This piece carries the high-voltage terminal on top of a test set and passes 30 kV down into it. Heights are from the lid's top face, on the terminal's axis.

- Above: a lead with an M12 stud screws in from the top, 100 mm up. It can drag sideways with 200 N.
- Around: a spun aluminium cover, 1.9 mm thick, with a 36.2 mm hole in its crown. The crown's outer face is also at 100 mm, and the cover is to be welded on.
- Below: a laminate lid, 20 mm thick, with a 24 mm hole on the axis. Three M6 screws come up through it at 27 mm radius, 120° apart, and reach 14.4 mm above it.
- Through that hole comes a brass rod with an M12 stud, 20 mm long. Its shoulder stops level with the lid's top, and it hangs from your part.

Make 100 a year.

The lead's drag should reach the lid without passing through the thin cover, so the hub is one solid column with the lead's thread cut straight into it. Aluminium 6061-T6 conducts, turns well and welds to the cover.

The body is 68 mm across. The three M6 threads at 27 mm radius then keep 4 mm of metal outside them, and the foot is wide enough to resist tipping. With 200 N at 100 mm height, the most loaded screw sees about 270 N. These threads are 17 mm deep for the 14.4 mm that enters.

At 98.1 mm the body steps down to a 36 mm spigot, 1.9 mm high, so the cover's crown sits on the shoulder and its seam can be polished flush. Welding softens the metal there, the upper thread's included, but 200 N is little for an M12 thread of this depth, and the lead's load doesn't cross the seam.

Both ends have an M12 thread, 24 mm deep. The lower one takes the whole 20 mm stud, so the rod seats on its shoulder.

The part in CadQuery (millimetres):

```python
"""Electrode hub."""

from math import cos, radians, sin
import cadquery as cq


def polar(r, angle):
    return r * cos(radians(angle)), r * sin(radians(angle))


PITCH = {3: 0.5, 4: 0.7, 5: 0.8, 6: 1, 8: 1.25, 10: 1.5, 12: 1.75, 20: 2.5}
CORE = {3: 2.5, 4: 3.3, 5: 4.2, 6: 5, 8: 6.8, 10: 8.5, 12: 10.2, 20: 17.5}
ELECTRODE_H = 98
ELECTRODE_LIFT = 2
CAP_T = 1.9
HUB_D, HUB_H, HUB_SPIGOT, HUB_THREAD = 68, ELECTRODE_LIFT + ELECTRODE_H, 36, 24
HUB_SCREWS = [polar(27, 120 * i) for i in range(3)]
HUB_SCREW_THREAD = 17


def tapped(d, depth, places):
    """Blind threads, drilled two pitches deeper."""
    return (
        cq.Workplane("XY")
        .pushPoints(places)
        .circle(d / 2)
        .extrude(depth)
        .pushPoints(places)
        .circle(CORE[d] / 2)
        .extrude(depth + 2 * PITCH[d])
    )


# Bolted to the lid, it takes the pull and the torque of the HV lead's M12 plug; the output rod hangs from it
plug_thread = tapped(12, HUB_THREAD, [(0, 0)])
hub = (
    cq.Workplane("XY")
    .circle(HUB_D / 2)
    .extrude(HUB_H - CAP_T)
    .faces(">Z")
    .workplane()
    .circle(HUB_SPIGOT / 2)
    .extrude(CAP_T)
    .cut(plug_thread)
    .cut(plug_thread.rotate((0, 0, 0), (1, 0, 0), 180).translate((0, 0, HUB_H)))
    .cut(tapped(6, HUB_SCREW_THREAD, HUB_SCREWS))
)

result = hub
```
